10,000 a year are needed of a small hub that carries an optical encoder's code disc on a motor's tail shaft, at up to 4,000 rpm. Measure from the shaft's shoulder, rearward.

- The shoulder is 6.345 mm across. The tail is 3.99 mm across and ends at 6.3 mm. It has a flat 1.6 mm from the axis, from 1.3 mm to its end, for an M2.5 x 4 set screw.
- The disc is 22 mm across, 0.3 mm thick, with a 9 mm bore, and is bonded on. Its front face must lie at 0.8 mm, because a fixed read head looks at it from in front across a gap of 1 mm.
- The disc must run true, and its place must not depend on the fitter.
- A fixed pilot ends 0.9 mm ahead of the shoulder, and a cover's ceiling lies at 7.1 mm.
- Clean, dry air under the cover; no load but the disc.

The hub's whole task is to place a light disc truly, so bore, disc seat and shoulder are turned from bar, and the only other work is one tapped cross hole. Aluminium 6061-T6 is light and cuts well.

The front face stops on the shaft's shoulder. The disc seat is 8.96 mm across, which leaves 0.02 mm for the bond, and ends in a shoulder at 1.1 mm. With the 0.3 mm disc against it, the disc's front lies at 0.8 mm without any setting by the fitter. The 4 mm bore is reamed to H7, for close running on the tail.

Behind the disc the boss is 13.6 mm across and ends level with the shaft at 6.3 mm, 0.8 mm below the cover. The M2.5 hole sits at 3.7 mm, in the middle of the boss and over the flat. The screw's outer end lies 5.6 mm from the axis, inside the boss.

CAD program (build123d, mm):

```python
"""Disc hub. z runs rearward from the motor's mounting face; the shaft's shoulder lies at z = 116.7. DISC_GAP counts from the encoder board's face, not from the read head."""

import math
from build123d import *

HOUSING_REAR = 111.5
SCREW_D = 2.5
BOND = 0.02
SHAFT_END = 123
POST_H = 3
ENCODER_BOARD_T = 1
ENCODER_BOARD_Z = HOUSING_REAR + POST_H
ENCODER_BOARD_FACE = ENCODER_BOARD_Z + ENCODER_BOARD_T
DISC_BORE = 9
DISC_T = 0.3
DISC_GAP = 2
BOSS_D = 13.6
DISC_HUB_BORE = 4
DISC_Z = ENCODER_BOARD_FACE + DISC_GAP
DISC_HUB_FRONT, DISC_HUB_END, SET_SCREW_Z = DISC_Z - 0.8, SHAFT_END, DISC_Z + 2.9


def polar(radius, degrees):
    return radius * math.cos(math.radians(degrees)), radius * math.sin(math.radians(degrees))


def section(*corners):
    """Half a section about z, from corners (r, z) or (r, z, fillet radius)."""
    with BuildSketch(Plane.XZ) as sketch:
        Polygon(*[c[:2] for c in corners], align=None)
        for r, z, radius in (c for c in corners if len(c) == 3):
            fillet(sketch.vertices().sort_by_distance((r, z, 0))[0], radius)
    return sketch.sketch


def radial(angle, radius, z):
    """A plane on the body's side whose normal points outward and whose x runs along the motor."""
    return Plane((*polar(radius, angle), z), (0, 0, 1), (*polar(1, angle), 0))


DISC_HUB = [(DISC_BORE / 2 - BOND - 0.3, DISC_HUB_FRONT), (DISC_BORE / 2 - BOND, DISC_HUB_FRONT + 0.3), (DISC_BORE / 2 - BOND, DISC_Z + DISC_T), (BOSS_D / 2, DISC_Z + DISC_T), (BOSS_D / 2, DISC_HUB_END)]

bore = DISC_HUB_BORE / 2
with BuildPart() as hub:
    revolve(section((bore, DISC_HUB_FRONT + 0.3), (bore + 0.3, DISC_HUB_FRONT), *DISC_HUB, (bore, DISC_HUB_END)), Axis.Z)
    with Locations(radial(0, BOSS_D / 2, SET_SCREW_Z)):
        Hole(SCREW_D / 2, BOSS_D / 2)

result = hub.part
```
